- Body of a small tracked classroom robot; carries everything, with a removable floor. 2,000 a year.
- Datum: ground under the body's centre; x left, y rear, z up, mm.
- Gearmotors, 25 across, 61 long, axes along x at z 24.8: left at y −42.75, right at y 39.75. Boss 7; two M3 face holes 17 apart along y.
- Idler axles, M3, seated outside at x ±48, z 24.8: left y 39.75, right y −42.75. Each slides ±2 along y.
- M3 posts stand at z 45.5: (±32.5, −22.7), (±26, 58), (±13, −55.5), (±13, −36.5).
- Servo foot, 11.8 × 22.2, at (0, −46), reaches down to z 45; its lead drops beside it.
- Fourteen wires with plugs up to 16 wide rise between the motors.
- Floor: M3 screws from below at (±40.5, ±56.5), seat at z 10.5.
- Tracks start at x ±55.5.
- A hand presses 100 N down at (30, −33).

Motors want upright walls, posts want a flat deck, and the floor wants a rim to screw to. One folded sheet gives all three. 5052 aluminium, 2 mm thick, bends at a 2 mm inside radius; six bends make deck, four walls and two 12 mm lips. The corners stay open, so there is no welding.

The hand bends the deck across its 92 mm span: 100 × 76 × 16 / 92 = 1,320 N mm. A 40 mm strip less two 3 mm holes sees about 58 MPa, well under the sheet's yield.

The deck is tapped M3, four turns deep, so each post stands on its whole face. The floor comes off often, so the lips have 4.2 mm holes for clinch nuts. These holes end 1.4 mm from the bend, where 2 mm sheet wants about 4 mm: cut to size in the flat, they would be pulled oval by the folding and grip the nuts poorly. So they are cut at 3 mm in the flat and drilled to 4.2 mm from below after bending; the model shows the folded part, with the holes at their finished size. Each gearbox reaches 0.2 mm below its lip's upper face and would foul the bend, so the lip is notched 16 mm wide there. Idler slots give 4 mm of travel. Motor screws are countersunk. The wires get a 24 × 22 mm opening. A smiling face is cut in the front wall.

The part in CadQuery (millimetres):

```python
"""Chassis box."""

import math
import cadquery as cq

M3 = 3
M3_CLEAR = 3.2
M2_CLEAR = 2.2
SINK_D = 6.3
CLINCH_HOLE = 4.2  # finished size: cut at 3 in the flat, drilled after bending
PITCH = 7.5
TEETH = 18
RUN_LINKS = 11
PIN_CIRCLE = PITCH / 2 / math.sin(math.pi / TEETH)
GROUSER_H = 3.2
SHEET = 2
TAKE_UP = 2  # each idler slides so far each way to set its track's slack, in all more than one link's worth
AXLE_Z = PIN_CIRCLE + GROUSER_H
WHEELBASE, AXLE_MID = RUN_LINKS * PITCH, -1.5
FRONT_Y, REAR_Y = AXLE_MID - WHEELBASE / 2, AXLE_MID + WHEELBASE / 2
MOTOR_HOLES = 17
BOSS_D = 7
BOX_W, BOX_L, BOX_H, DECK, BEND_R = 96, 133, 35, 45.5, 2
BOX_BOTTOM = DECK - BOX_H
CORNER_GAP = 4.2
RELIEF_R = 1
END_WALL_GAP = 1.5
LIP_W, LIP_NOTCH, FLOOR_SCREW = 12, 16, (40.5, 56.5)
FLOOR_SCREWS = [(i * FLOOR_SCREW[0], j * FLOOR_SCREW[1]) for i in (-1, 1) for j in (-1, 1)]
NOSE, EYE = (27, 8), (9, 31, 5)
SMILE, BROW = (12.8, 27.3, 18, 1.8), (4.2, 35.6, 37.2, 1.5)
SPARE_DECK_HOLES = [(i * x, y, 3) for i in (-1, 1) for x, y in ((30, -50), (30, -40), (15, 57))]
REAR_HOLES = [(x, z) for x in (-8.5, 0, 8.5) for z in (18, 35)]
SIDE_HOLES, SIDE_DRILLED, SIDE_SLOT = [(12, 27.5, 4), (19.5, 27.5, 3)], [(2.5, 19), (2.5, 36.5)], (-7.5, 27.5, 8, 5)
CABLE_WAY = (0, 11, 24, 22)
SERVO_HOLES = 28
SERVO_Y = -46
SERVO_WINDOW = (15.5, 23)
PLATE_POSTS = [(i * 13, j * 9.5) for i in (-1, 1) for j in (-1, 1)]
BOARD_POSTS = [(i * x, y) for i in (-1, 1) for x, y in ((32.5, -22.7), (26, 58))]


def rounded_box(size, centre, edges, radius):
    """A box about its centre, with the edges along one axis rounded."""
    return cq.Workplane("XY", origin=centre).box(*size).edges(edges).fillet(radius)


def arc_slot(points, width):
    """A round-ended slot along an arc through three points."""
    start, middle, end = points
    return (
        cq.Workplane("XZ", origin=(0, -BOX_L / 2, 0))
        .moveTo(*start)
        .threePointArc(middle, end)
        .offset2D(width / 2)
        .extrude(-SHEET)
    )


def smiley():
    x, z, d = EYE
    face = (
        cq.Workplane("XZ", origin=(0, -BOX_L / 2, 0))
        .moveTo(0, NOSE[0])
        .circle(NOSE[1] / 2)
        .pushPoints([(-x, z), (x, z)])
        .circle(d / 2)
        .extrude(-SHEET)
    )
    half, ends, top, width = BROW
    for middle in (-x, x):
        face = face.union(arc_slot([(middle - half, ends), (middle, top), (middle + half, ends)], width))
    half, ends, low, width = SMILE
    return face.union(arc_slot([(-half, ends), (0, low), (half, ends)], width))


def side_openings(side, motor_y, idler_y):
    holes = cq.Workplane("YZ", origin=(side * BOX_W / 2, 0, 0))
    for y, z, d in [*SIDE_HOLES, (motor_y, AXLE_Z, BOSS_D + 0.2)]:
        holes = holes.moveTo(y, z).circle(d / 2)
    return (
        holes.moveTo(idler_y, AXLE_Z)
        .slot2D(2 * TAKE_UP + M3_CLEAR, M3_CLEAR)
        .moveTo(*SIDE_SLOT[:2])
        .slot2D(*SIDE_SLOT[2:])
        .pushPoints(SIDE_DRILLED)
        .circle(M3 / 2)
        .extrude(-side * SHEET)
    )


DECK_TAPPED = [*BOARD_POSTS, *[(x, SERVO_Y + y) for x, y in PLATE_POSTS]]  # M3, so that each post stands on its whole face
DECK_DRILLED = [*SPARE_DECK_HOLES, *[(0, SERVO_Y + i * SERVO_HOLES / 2, M2_CLEAR) for i in (-1, 1)]]
AXLES = {1: (FRONT_Y, REAR_Y), -1: (REAR_Y, FRONT_Y)}  # side: motor, idler

outer = BEND_R + SHEET

# deck, side walls and their lips
length = BOX_L - 2 * CORNER_GAP
middle = (0, 0, DECK - BOX_H / 2)
box = (
    rounded_box((BOX_W, length, BOX_H), middle, "|Y", outer)
    .cut(rounded_box((BOX_W - 2 * SHEET, length, BOX_H - 2 * SHEET), middle, "|Y", BEND_R))
    .cut(cq.Workplane("XY", origin=(0, 0, BOX_BOTTOM)).box(BOX_W - 2 * LIP_W, length, 4 * SHEET))
)

# end walls
width = BOX_W - 2 * CORNER_GAP
bottom = (0, 0, BOX_BOTTOM)
ends = (
    rounded_box((width, BOX_L, 2 * BOX_H), bottom, "|X", outer)
    .cut(rounded_box((width, BOX_L - 2 * SHEET, 2 * (BOX_H - SHEET)), bottom, "|X", BEND_R))
    .cut(
        cq.Workplane("XY", origin=(0, 0, BOX_BOTTOM + END_WALL_GAP - BOX_H))
        .box(2 * BOX_W, 2 * BOX_L, 2 * BOX_H)
    )
)
box = box.union(ends)

deck_holes = cq.Workplane("XY", origin=(0, 0, DECK))
for x, y, d in [*DECK_DRILLED, *[(x, y, M3) for x, y in DECK_TAPPED]]:
    deck_holes = deck_holes.moveTo(x, y).circle(d / 2)
box = (
    box.cut(deck_holes.extrude(-SHEET))
    .cut(rounded_box((*SERVO_WINDOW, 2 * SHEET), (0, SERVO_Y, DECK), "|Z", 0.5))
    .cut(rounded_box((*CABLE_WAY[2:], 2 * SHEET), (*CABLE_WAY[:2], DECK), "|Z", 4))
)

box = box.cut(smiley())
box = box.cut(
    cq.Workplane("XZ", origin=(0, BOX_L / 2, 0)).pushPoints(REAR_HOLES).circle(M3 / 2).extrude(SHEET)
)
box = box.cut(
    cq.Workplane("XY", origin=bottom).pushPoints(FLOOR_SCREWS).circle(CLINCH_HOLE / 2).extrude(SHEET)
)

for side, (motor_y, idler_y) in AXLES.items():
    box = box.cut(side_openings(side, motor_y, idler_y))
    # the lip makes room for the gearbox
    box = box.cut(
        rounded_box(
            (LIP_W, LIP_NOTCH, 2 * (outer + RELIEF_R)),
            (side * (BOX_W - LIP_W) / 2, motor_y, BOX_BOTTOM),
            "|X",
            RELIEF_R,
        )
    )
    motor = cq.Plane(origin=(side * BOX_W / 2, motor_y, AXLE_Z), xDir=(0, 1, 0), normal=(side, 0, 0))
    box = (
        box.copyWorkplane(cq.Workplane(motor))
        .pushPoints([(i * MOTOR_HOLES / 2, 0) for i in (-1, 1)])
        .cskHole(M3_CLEAR, SINK_D, 90, depth=SHEET)
    )

result = box
```
